This gear turns the spindle of a hand-cranked rotary table, 10° for each turn of the crank.

Its worm is hardened steel, single-start, right-hand, module 1.25, 16 mm pitch diameter and 18.5 mm outside. The axes cross at 90°, 30.5 mm apart, and the worm's axis lies 4.5 mm below the spindle's shoulder. The worm's housing is set in mesh by hand before its screws are tightened, and can shift up to 0.25 mm toward the wheel to take up play, or as far away from it to free a tight mesh.

The spindle's seat is 31.02 mm in diameter, under a 41 mm shoulder. A parallel key 4 mm wide and 8 mm long stands 1.5 mm proud of it. The base's boss begins 9.5 mm below the shoulder and must not be touched.

The table asks for 10 N m in either direction, at up to 100 rpm of the crank. Free play matters more than efficiency. Grease, with some oil and fine dust. Cost is tight. We need 1,500 a year.

Ten degrees a turn from a single-start worm means 36 teeth, so the pitch radius is 22.5 mm and the tooth load 10/0.0225 = 444 N. One tooth, 1.95 mm thick at the pitch line and 9 mm wide, sees 25 MPa in shear.

CuSn12 bronze runs well against hard steel. I turn the ring from continuously cast bar, broach the keyway and hob the teeth. They are plain helical teeth, without a throat. That is cheap, and the height on the spindle is not critical. The price is near-point contact when new, so the pair must be run in.

At 9 mm wide it leaves 0.5 mm to the boss. The 31 mm bore presses on by 0.02 mm, with a chamfer to start it. The keyway is 1.8 mm deep, which clears the key by 0.3 mm and leaves 3.5 mm of bronze below the tooth roots. The teeth are thinned by only 0.015 mm, to keep play small.

The model, in build123d:

```python
"""Worm wheel. Its underside is on z = 0; the spindle's shoulder bears on its top, z = 9."""

from math import acos, atan, cos, degrees, pi, radians, sin, tan
from build123d import *

EDGE = 0.5
SEAT_D = 31
MODULE = 1.25
WHEEL_TEETH = 36
WHEEL_W = 9
WORM_PD = 16
BACKLASH = 0.015
FEATHER_W = 4
KEYWAY_DEEP = 1.8
LEAD = pi * MODULE
WHEEL_R = MODULE * WHEEL_TEETH / 2
LEAD_ANGLE = degrees(atan(MODULE / WORM_PD))


def polar(r, angle):
    return r * cos(radians(angle)), r * sin(radians(angle))


# a plain helical ring of bronze, as small tables have; it is run in on the hardened worm until the flanks bear
base_r = WHEEL_R * cos(radians(20))

def involute(r):
    return degrees(tan(acos(base_r / r)) - acos(base_r / r))

radii = (base_r, WHEEL_R, WHEEL_R + MODULE)
flank = [(r, degrees((LEAD / 2 - BACKLASH) / WHEEL_R) / 2 + involute(WHEEL_R) - involute(r)) for r in radii]
root, step = (WHEEL_R - 1.25 * MODULE, flank[0][1]), 360 / WHEEL_TEETH
twist = degrees(WHEEL_W * tan(radians(LEAD_ANGLE)) / WHEEL_R)
with BuildSketch() as teeth:
    with BuildLine():
        for at in (k * step - twist / 2 for k in range(WHEEL_TEETH)):
            ThreePointArc([polar(r, at - a) for r, a in flank])
            Line([polar(flank[-1][0], at + side * flank[-1][1]) for side in (-1, 1)])
            ThreePointArc([polar(r, at + a) for r, a in flank])
            Polyline(*[polar(r, at + a) for r, a in (flank[0], root)], *[polar(r, at + step - a) for r, a in (root, flank[0])])
    make_face()
with BuildPart() as part:
    add(Solid.extrude_linear_with_rotation(teeth.face(), (0, 0, 0), (0, 0, WHEEL_W), twist))
    with Locations((0, 0, WHEEL_W)):
        CounterSinkHole(SEAT_D / 2, SEAT_D / 2 + EDGE, WHEEL_W, 90)
    Box(SEAT_D / 2 + KEYWAY_DEEP, FEATHER_W, WHEEL_W, align=(Align.MIN, Align.CENTER, Align.MIN), mode=Mode.SUBTRACT)

result = part.part
```
